Two equal links, one each side, join the lever of a potato press to its sliding carriage.

- Pin centres: 122.3 mm apart.
- At each end an M6 bolt clamps the link against a steel tube, 8 mm outside and 6.2 mm bore. The lever and carriage turn on these tubes, so the link itself doesn't turn on the bolt. Bolt heads and nuts are 10 mm across flats.
- Worst load per link: 770 N in compression with the press closed, 570 N in tension with it open.
- Wet and salty, washed by hand; it is in plain sight and close to fingers.
- 60,000 a year, at low cost.

Compression decides the thickness, since a thin strip buckles before it yields. In 304 stainless, 15 × 2.5 mm, the second moment is 15 × 2.5³ / 12 = 19.5 mm⁴. With pinned ends over 122.3 mm it buckles at about 2,490 N, more than three times the 770 N load. The bolts clamp the ends, which only helps.

Tension is mild. Beside a hole, (15 − 6.2) × 2.5 = 22 mm² is left, so 570 N gives 26 MPa.

A flat strip can be pierced and blanked in one stroke of a die, which is the cheapest way to make it at this number. Tumbling then takes off the sharp edges that fingers would meet. The ends are full half-rounds about the 6.2 mm holes, which leaves 4.4 mm of metal all round. The 15 mm width also gives the bolt heads a full seat.

CAD program (FreeCAD, mm):

```python
"""Link."""

from math import atan2, cos, degrees, dist, hypot, radians, sin
import FreeCAD as App
import Part
from FreeCAD import Vector

AXIS_H = 76
ROD_CIRCLE = 58.5
ROD_SPAN = 185.5
BOLT_HOLE = 6.2
FRONT_T = 24
REAR_T = 13
FORK_REACH = 37.5
SLEEVE_FRONT = 6
BUFFER_T = 3
WRIST_BACK = 33
BUSH_FLANGE = 1
KNEE = 30
GRIP_RISE = 15
CRANK_ALONG = 82.5
CRANK_OFF = 18.5
LINK_W, LINK_T = 15, 2.5
REAR_X = FRONT_T + ROD_SPAN
PLATE_X = FRONT_T + BUFFER_T + BUSH_FLANGE + SLEEVE_FRONT
PIVOT = (REAR_X + REAR_T + FORK_REACH, AXIS_H - ROD_CIRCLE)
WRIST = (PLATE_X + WRIST_BACK, AXIS_H)
CRANK_R = hypot(CRANK_ALONG, CRANK_OFF)
CRANK_SHUT = 180 - GRIP_RISE - KNEE + degrees(atan2(CRANK_OFF, CRANK_ALONG))
CRANK = (PIVOT[0] + CRANK_R * cos(radians(CRANK_SHUT)), PIVOT[1] + CRANK_R * sin(radians(CRANK_SHUT)))
LINK_L = dist(WRIST, CRANK)


x, r = LINK_L / 2, LINK_W / 2
outline = Part.Wire([
    Part.LineSegment(Vector(-x, -r, 0), Vector(x, -r, 0)).toShape(),
    Part.Arc(Vector(x, -r, 0), Vector(x + r, 0, 0), Vector(x, r, 0)).toShape(),
    Part.LineSegment(Vector(x, r, 0), Vector(-x, r, 0)).toShape(),
    Part.Arc(Vector(-x, r, 0), Vector(-x - r, 0, 0), Vector(-x, -r, 0)).toShape(),
])
link = Part.Face(outline).extrude(Vector(0, 0, LINK_T))
for hole_x in (-x, x):
    link = link.cut(Part.makeCylinder(BOLT_HOLE / 2, LINK_T + 2, Vector(hole_x, 0, -1)))

result = link
Part.show(result)
```
